This piece anchors a toggle clamp's handle to a machine frame, indoors in oil mist; we need 5,000 a year. Measured from the middle of its flat mounting face, four M10 cap screws stand on a 57.2 mm square, and nuts pass over their heads 17 mm above the face. The handle turns on a 12 mm pin in a bush 16 mm across and 10 mm long, its axis 30.2 mm up and 17 mm toward the door. The handle's fork has a slot 10.3 mm wide; shut, the slot's end is a plane 17.5 mm behind the pivot, its normal tilted 22° upward. The handle comes to rest on this piece 21 mm behind the middle, 14.2 mm up, through a face 8 mm long and 7 mm wide, with 1.4 kN. The pin pulls toward the door with up to 34.3 kN.

The pull acts 30 mm above the mounting face, so the piece is a short cantilever on a plate. I investment cast it in 42CrMo4, then machine the underside, lug, pad and holes, harden it and grind the bore.

The lug is 10 mm thick, which leaves 0.3 mm of side play in the fork. Its crown has a 15 mm radius, so 7 mm of steel surrounds the bush. Its back leans 22°, parallel to the slot's end and 2.5 mm clear of it, and puts length where bending is greatest: at pad level 34.3 kN × 16 mm on 10 × 37.6 mm is 233 MPa. A 3 mm fillet rounds the root.

The lug runs on as a 10 mm wide stop pad at 14.2 mm. The plate is 85 × 79.5 × 10 mm. Recesses 4 mm deep put the 10 mm screw heads at 16 mm, 1 mm under the nuts. Half-millimetre chamfers clear the fillets under the heads and lead in the bush.

CAD program (OpenSCAD, mm):

```openscad
// Base.

$fn = 96;

PLATE_W = 79.5;
PLATE_T = 10;
PLATE_R = 5;
BASE_L = 85;
HOLE_PITCH = 57.2;
HOLE_D = 10.5;
RECESS_D = 17;
RECESS_DEPTH = 4;
EDGE_R = 1;
ROOT_R = 3;
LEAD_IN = 0.5;  // chamfer under the screw heads and where the bush is pressed in
PIVOT_X = -17;
PIVOT_Z = 30.2;
DROP = 2.5;
LUG_R = 15;
LUG_W = 10;
LUG_LEAN = 22;  // of the lug's back and the end of the fork's slot
PAD_END = 30;  // milled stop pad under the handle's heel
LUG_BORE = 16;
EYE_R = 12.5;
HEEL_H = 1;
TRUNNION_Z = PIVOT_Z - DROP;
PAD_Z = TRUNNION_Z - EYE_R - HEEL_H;
eps = 0.01;

function mounting_holes(pitch) =
    [for (p = [[-1, -1], [1, -1], [1, 1], [-1, 1]]) [p.x * pitch / 2, p.y * HOLE_PITCH / 2]];

module plate(length) {
    edge = [for (i = [0 : 24])
        [PLATE_R - EDGE_R + EDGE_R * cos(i * 90 / 24), PLATE_T - EDGE_R + EDGE_R * sin(i * 90 / 24)]];
    hull()
        for (x = [-1, 1], y = [-1, 1])
            translate([x * (length / 2 - PLATE_R), y * (PLATE_W / 2 - PLATE_R), 0])
                rotate_extrude()
                    polygon(concat([[0, 0], [PLATE_R, 0]], edge, [[0, PLATE_T]]));
}

// Hole down from z = 0, with a 45 degree lead-in
module countersunk_hole(d, depth) {
    translate([0, 0, -depth - eps])
        cylinder(d = d, h = depth + 2 * eps);
    translate([0, 0, -LEAD_IN])
        cylinder(r1 = d / 2, r2 = d / 2 + LEAD_IN + eps, h = LEAD_IN + eps);
}

module drilled(pitch) {
    difference() {
        children();
        for (p = mounting_holes(pitch))
            translate([p.x, p.y, PLATE_T - RECESS_DEPTH]) {
                cylinder(d = RECESS_D, h = RECESS_DEPTH + eps);
                countersunk_hole(HOLE_D, PLATE_T - RECESS_DEPTH);
            }
    }
}

// Profile standing on the plate's top, with its inner corners rounded
module rooted(length) {
    offset(r = -ROOT_R) offset(delta = ROOT_R) {
        children();
        translate([-length / 2, PLATE_T / 2])
            square([length, PLATE_T / 2]);
    }
}

module lug_side() {
    crown = [for (i = [0 : 48])
        let (a = LUG_LEAN + i * (180 - LUG_LEAN) / 48)
        [PIVOT_X + LUG_R * cos(a), PIVOT_Z + LUG_R * sin(a)]];
    foot = [crown[0].x + (crown[0].y - PAD_Z) * tan(LUG_LEAN), PAD_Z];
    polygon(concat(crown, [
        [PIVOT_X - LUG_R, PLATE_T / 2],
        [PAD_END, PLATE_T / 2],
        [PAD_END, PAD_Z],
        foot
    ]));
}

module lug_front() {
    translate([-LUG_W / 2, PLATE_T / 2])
        square([LUG_W, PIVOT_Z + LUG_R]);
}

// Plate, lug and stop pad
module base_body() {
    plate(BASE_L);
    // the root fillets meet in mitres at the lug's corners
    intersection() {
        rotate([90, 0, 0])
            linear_extrude(height = PLATE_W, center = true)
                rooted(BASE_L - 2 * PLATE_R) lug_side();
        rotate([90, 0, 90])
            linear_extrude(height = BASE_L, center = true)
                rooted(PLATE_W - 2 * PLATE_R) lug_front();
    }
}

difference() {
    drilled(HOLE_PITCH) base_body();
    translate([PIVOT_X, -LUG_W / 2, PIVOT_Z])
        rotate([90, 0, 0])
            countersunk_hole(LUG_BORE, LUG_W);
}
```
